- Covers the underside of a plywood table panel, 2,030 x 810 x 22 mm, and keeps it from bowing. The upper side carries 0.5 mm of mahogany veneer, its grain running lengthwise.
- The panel is drilled before this sheet is laid, and the sheet must not cover any hole even if it slips a little in the press.
- Positions from the panel's centre: 4 mm screws at x = ±150, ±450 and ±750 with y = ±328, and at x = ±943 with y = ±110; 10 mm locating pins at x = ±320, y = 0.
- Hold-down blocks press on this face from 12 mm outwards from each screw's centre.
- Unseen in use, in a heated room.
- One per table, 60 tables a year.

To balance the panel, this sheet should pull as hard as the one on top. I therefore use the same mahogany at the same 0.5 mm, with its grain lengthwise too because veneer moves mostly across the grain, cut from spliced leaves to the panel's full 2,030 x 810 mm, and varnish it too so that both faces take up moisture alike.

The holes are generous because the sheet can shift while it is pressed. Each is 6 mm larger than what passes through it: sixteen at 10 mm for the screws and two at 16 mm for the pins. The panel's holes for the pins are 10.8 mm wide, so the sheet can slip 2.6 mm in any direction before it covers any hole. A 10 mm hole reaches only 5 mm from the screw's centre, so the hold-down blocks, which bear from 12 mm out, still press on veneer.

The model, in CadQuery:

```python
"""Backing veneer. It balances the face, so the core stays flat."""

import cadquery as cq

TOP_L = 2120
TOP_W = 900
VENEER_T = 0.5
LAYING = 6  # play in the backing veneer's holes
LIP_W = 45  # width of the solid edging round the panel
PANEL_L, PANEL_W = TOP_L - 2 * LIP_W, TOP_W - 2 * LIP_W
DOWEL_D = 10
LEG_X = 965
LEG_Y = 350
BLOCK = 92
APRON_T = 38
SETBACK = 5
APRON_OUT = BLOCK / 2 - SETBACK - APRON_T / 2  # leg's axis to the middle of the apron
INNER_X, INNER_Y = LEG_X + APRON_OUT - APRON_T / 2, LEG_Y + APRON_OUT - APRON_T / 2
RAIL_X = 320
BUTTON_L = 50
TONGUE_L = 14
BUTTON_GAP = 7
BUTTON_BODY = BUTTON_L - TONGUE_L
SIDE_BUTTONS, END_BUTTONS = [300 * (k - 2.5) for k in range(6)], [-110, 110]
BUTTON_SCREW = (4, 35, 4.5, 2.8)
SIDES = (-1, 1)
BUTTON_IN = BUTTON_GAP + BUTTON_BODY / 2
BUTTONS = [
    *[(s * (INNER_X - BUTTON_IN), y) for s in SIDES for y in END_BUTTONS],
    *[(x, s * (INNER_Y - BUTTON_IN)) for s in SIDES for x in SIDE_BUTTONS],
]

veneer = (
    cq.Workplane("XY")
    .box(PANEL_L, PANEL_W, VENEER_T, centered=(True, True, False))
    .faces(">Z")
    .workplane(origin=(0, 0, 0))
    .pushPoints(BUTTONS)
    .hole(BUTTON_SCREW[0] + LAYING)
    .faces(">Z")
    .workplane(origin=(0, 0, 0))
    .pushPoints([(s * RAIL_X, 0) for s in SIDES])
    .hole(DOWEL_D + LAYING)
)

result = veneer
```
